A hinged hood shields the arc of a field splicer from wind. 8,000 a year.

Datum: frame's top face z = 0, hinge line y = 0, centreline x = 0; in mm.

- Hinge: 4.5 sleeves at z 2.7, each with 7.0 free between washers, from x 54 to 61. Inward of these are screw heads 5.5 across, which reach x 50.5; outward, from x 61.5, are frame lugs that reach y 4.1 and z 6.7, and from x 63.3 y 4.9 and z 7.2.
- Open, it must rest past upright on frame ledges at z -1.6, under the hinge, clear of fibre holders whose lids open 102 degrees.
- Fibres lie along x at y 33, z 8.5. Cord 3 thick leaves at both ends, between frame prongs that start at x 63.9.
- It carries a lamp bridge, seated at z 22.5 and screwed at x ±15, y 33, and two springs of 3.0 inside diameter at x ±6.5, y 33, seated at z 27.2.
- Two 5 x 2 magnets at x ±55, y 55 face a fixed magnet and a sensor, whose tops are at z 2.0, without touching.
- A heater begins at y 64.5.
- A nameplate, 90 x 20, is glued on the roof, centred at x 0, y 36.5.
- Arc nearby; gloved hands.

The hood is a thin shell with many inner seats, so I injection mould it in flame-retardant PC-ABS with 2 mm walls. It reaches from y 4 to 63.5, short of the heater. The roof is at 29.2 mm, so its inner face gives the springs their 27.2 mm seat.

Two arms, 6.7 mm wide, turn on the sleeves with 4.7 mm bores and 0.3 mm of side play. Their front faces lean by 27 degrees. When the hood has turned 117 degrees these faces lie flat on the ledges, so it rests past upright without a stay.

A notch in each end wall reaches z 10.1, just above 3 mm cord, and the frame's prongs stand in front of it to break the wind.

Bosses with 1.8 mm pilot holes carry the bridge, and 2.6 mm spigots centre the springs. The pilot holes run out through the roof, where the nameplate covers them. The magnet seats have their floors at z 4.2, so each 2 mm magnet ends 0.2 mm above the part it faces. The hood therefore lands on its rim. Ribs on the front give gloves a grip.

The model, in FreeCAD:

```python
"""Wind cover, shut. The frame's top face, the brief's z = 0, is at z = 95 (TOP) here; x and y are the same."""

import FreeCAD as App
import Part
from FreeCAD import Vector
from math import cos, radians, sin, tan

TOP = 95
DRAFT = 1
PIVOT_Z, COVER_TOP, COVER_WALL, ARM, ARM_R, ARM_LEAN = 97.7, 124.2, 2, (54.2, 60.9), 4.3, 27
PIVOT_D = 4.5
COVER_MAGNET, COVER_SEAT = (55, 55), 5.1  # the right magnet holds the cover, the left one tells a sensor that it is shut
FIBRE_Y = 33
FIBRE_Z = 103.5
GROOVE_X = 6.5
BRIDGE_Z = 14
BRIDGE_SCREWS = 15
PILOT = 1.8
SIDES = (1, -1)


def pair(u, v):
    return [(u, v), (-u, v)]


def mirrored(points):
    return points + [(-u, *rest) for u, *rest in points[::-1]]


def rod(a, b, d, points):
    """Upright cylinders from a to b."""
    return [Part.makeCylinder(d / 2, b - a, Vector(x, y, a)) for x, y in points]


def cone(a, b, d, points, draft):
    """Upright round posts from a to b; draft narrows them toward b."""
    height = abs(b - a)
    return [
        Part.makeCone(d / 2, d / 2 - height * tan(radians(draft)), height, Vector(x, y, a), Vector(0, 0, b - a))
        for x, y in points
    ]


def block(length, width, height, base, draft):
    """An upright block on the centre of its base; draft narrows it toward the top."""
    x, y, inset = length / 2, width / 2, height * tan(radians(draft))
    wedge = Part.makeWedge(-x, 0, -y, inset - y, inset - x, x, height, y, y - inset, x - inset)
    wedge.rotate(Vector(0, 0, 0), Vector(1, 0, 0), 90)
    wedge.translate(base)
    return wedge


def box(length, width, height, centre):
    return Part.makeBox(length, width, height, centre - Vector(length, width, height) * 0.5)


def outline(points):
    """A closed face; a number after the point rounds that corner."""
    corners = []
    for i, (p, *rest) in enumerate(points):
        if not rest:
            corners.append([p])
            continue
        r = rest[0]
        back = (points[i - 1][0] - p).normalize()
        ahead = (points[(i + 1) % len(points)][0] - p).normalize()
        half = back.getAngle(ahead) / 2
        inward = (back + ahead).normalize()
        corners.append([p + back * (r / tan(half)), p + inward * (r / sin(half) - r), p + ahead * (r / tan(half))])
    edges = []
    for i, corner in enumerate(corners):
        edges.append(Part.LineSegment(corners[i - 1][-1], corner[0]).toShape())
        if len(corner) == 3:
            edges.append(Part.Arc(*corner).toShape())
    return Part.Face(Part.Wire(edges))


def prism(axis, a, b, points):
    """Extrudes an outline along x or y from a to b."""
    if axis == "x":
        return outline([(Vector(a, u, v), *r) for u, v, *r in points]).extrude(Vector(b - a, 0, 0))
    return outline([(Vector(u, a, v), *r) for u, v, *r in points]).extrude(Vector(0, b - a, 0))


FIBRE_WAY = mirrored([(5.4, TOP - 1), (4, FIBRE_Z + 1.6, 0.8)])  # the fibre guide closes it, and 3 mm cord passes between its prongs
ARM_SIDE = [(y, PIVOT_Z + z, *r) for y, z, *r in ((16 * tan(radians(ARM_LEAN)) - ARM_R / cos(radians(ARM_LEAN)), 16), (-ARM_R / tan(radians(45 - ARM_LEAN / 2)), -ARM_R, ARM_R),
                                                  (1.5, -ARM_R), (3.3, TOP - PIVOT_Z), (8, TOP - PIVOT_Z), (8, 16))]
ARM_CORE = [(-2.7, 90), (-2.6, PIVOT_Z + 1), (0.4, 104.5), (7, 104.5), (7, 90)]
LUG_WAY = [(-6, 90), (-6, PIVOT_Z + 8), (4.5, PIVOT_Z + 2.7), (4.8, 90)]


def hood(w=0):
    return prism("x", -70, 70, [(3.9 + w, TOP), (4.4 + w, COVER_TOP - w, 18 - w), (56 - 0.75 * w, COVER_TOP - w, 7 - w), (63.2 - w, 104, 10), (63.5 - w, TOP)])


def flanks(w=0):
    return prism("y", -10, 70, mirrored([(63.2 - w, 90), (62.8 - w, 105 - 0.6 * w, 4 - w), (52.5 - 1.2 * w, 113.5 - 0.3 * w, 22), (45.5 - 1.15 * w, 127)]))


def cover_room(w):
    room = hood(w).common(flanks(w))
    # the hood's faces span the room from flank to flank
    faces = [f for f in room.Faces if abs(f.CenterOfMass.x) < 0.1 and f.CenterOfMass.z > TOP + 1e-6]
    edges = [e for f in faces for e in f.Edges if abs(e.CenterOfMass.x) > 30]
    return room.makeFillet(w / 2, edges)


def arm_core(s):
    core = block(3, 30, 15, Vector(s * sum(ARM) / 2, 0, 90), DRAFT)
    return prism("x", -70, 70, ARM_CORE).common(core)


bosses, magnets = pair(BRIDGE_SCREWS, FIBRE_Y), pair(*COVER_MAGNET)

cover = hood()
for s in SIDES:
    # hinge arm
    arm = prism("x", s * 50, s * 70, ARM_SIDE).common(
        prism("y", -10, 10, [(s * ARM[0], 93), (s * 70, 93), (s * 70, 115), (s * (ARM[0] + 0.2), 115)])
    )
    # flat behind the screw's head
    flat = block(6, 3, 112.5 - TOP, Vector(s * (ARM[0] - 1.8), 5.2, TOP), 0.6)
    cover = cover.fuse(arm).fuse(flat)
cover = cover.common(flanks())

# grip ribs
cover = cover.fuse(box(90, 2.4, 2, Vector(0, 13.2, 121)))
cover = cover.fuse(box(90, 1.6, 2.6, Vector(0, 5.8, 112.9)))
for s in SIDES:
    cover = (
        cover.fuse(box(35, 1.8, 2.4, Vector(s * 27.5, 8.8, 117.4)))
        .cut(prism("x", s * ARM[1], s * 70, LUG_WAY))
        .cut(arm_core(s))
    )

cover = (
    cover.cut(cover_room(COVER_WALL))
    .cut(Part.makeCylinder((PIVOT_D + 0.2) / 2, 140, Vector(-70, 0, PIVOT_Z), Vector(1, 0, 0)))
    .cut(prism("x", -70, 70, FIBRE_WAY).translated(Vector(0, FIBRE_Y, 0)))
)

# bosses for the lamp bridge and the magnets, and spigots for the pressers' springs
room = cover_room(1)
cover = (
    cover.fuse(cone(COVER_TOP - 1, FIBRE_Z + BRIDGE_Z, 4.8, bosses, DRAFT))
    .cut(rod(FIBRE_Z, COVER_TOP, PILOT, bosses))
    .fuse(cone(COVER_TOP - 1, COVER_TOP - 4, 2.6, pair(GROOVE_X, FIBRE_Y), 5))
    .fuse([post.common(room) for post in cone(116, TOP + 2.2, COVER_SEAT + 3.2, magnets, 0.6)])
    .cut(rod(TOP, TOP + 4.2, COVER_SEAT, magnets))
    .cut(cone(TOP, 108, COVER_SEAT - 1, magnets, DRAFT))
)

result = cover.removeSplitter()
Part.show(result)
```
